A mobile robot's battery lies on its flat steel floor plate between the driven wheels. Design the tray under it.

Datum: the floor plate's top, under the battery's centre; x runs forward.

- Battery: 250 mm along x, 180 mm across, 150 mm high, 8.8 kg, its edges rounded to a 3 mm radius. It is lowered in from above and must not creep along x when the robot brakes at 2 m/s² (18 N).
- Two straps hold it down. Their feet sit on the tray over four tapped M5 holes in the floor plate, at x ±85, y ±104.
- Motor leads rise through two openings in the floor plate, 58 mm long, centred on x 40 and reaching in to y ±94. Leave them free.
- Wheel carriers slide up and down beyond y ±123.
- Indoor, dry.
- 120 a year.

Only 18 N pushes the battery along x, so thin sheet will do. I use 1.5 mm galvanised steel, laser cut with two bends, and it needs no coating afterwards.

The ends turn up into lips 251 mm apart inside, half a millimetre clear of the battery at each end. They stand 20 mm high overall, enough to locate the pack yet low enough to lift it over. Across the robot the tray stays flat and open, because the straps hold the battery there.

The base reaches y ±114. That puts 10 mm of metal beyond the strap screws' centres and leaves 9 mm to the moving carriers. Its four 5.5 mm holes let the strap screws clamp the tray as well, so it needs none of its own. Two notches, 58 mm long and 20 mm deep with rounded corners, follow the floor openings and keep the sheet's edge away from the leads.

CAD program (CadQuery, mm):

```python
"""Battery tray."""

import cadquery as cq

SKIN = 1.5
PLAY = 0.5
CARRIER_WINDOW = (58, 94)
BATTERY = (250, 180, 150)
BATTERY_X = -40
STRAP_PITCH = 170
STRAP_SCREW_Y = 104
STRAP_END_Y = 114
BATTERY_LIP = 20
CLEAR = {3: 3.4, 4: 4.5, 5: 5.5, 6: 6.6, 8: 9, 10: 11}
UNDER = (True, True, False)

inside = BATTERY[0] + 2 * PLAY

# a folded sheet, bent at one thickness inside
pocket = (
    cq.Workplane("XY", origin=(0, 0, SKIN))
    .box(inside, 2 * STRAP_END_Y, BATTERY_LIP, centered=UNDER)
    .edges("|Y and <Z")
    .fillet(SKIN)
)
tray = (
    cq.Workplane("XY")
    .box(inside + 2 * SKIN, 2 * STRAP_END_Y, BATTERY_LIP, centered=UNDER)
    .edges("|Y and <Z")
    .fillet(2 * SKIN)
    .cut(pocket)
)

# room for the motor leads
windows = (
    cq.Workplane("XY")
    .pushPoints([(-BATTERY_X, side * STRAP_END_Y) for side in (-1, 1)])
    .box(CARRIER_WINDOW[0], 2 * (STRAP_END_Y - CARRIER_WINDOW[1]), SKIN, centered=UNDER)
    .edges("|Z")
    .fillet(5)
)
strap_holes = (
    cq.Workplane("XY")
    .rarray(STRAP_PITCH, 2 * STRAP_SCREW_Y, 2, 2)
    .circle(CLEAR[5] / 2)
    .extrude(SKIN)
)

result = tray.cut(windows).cut(strap_holes)
```
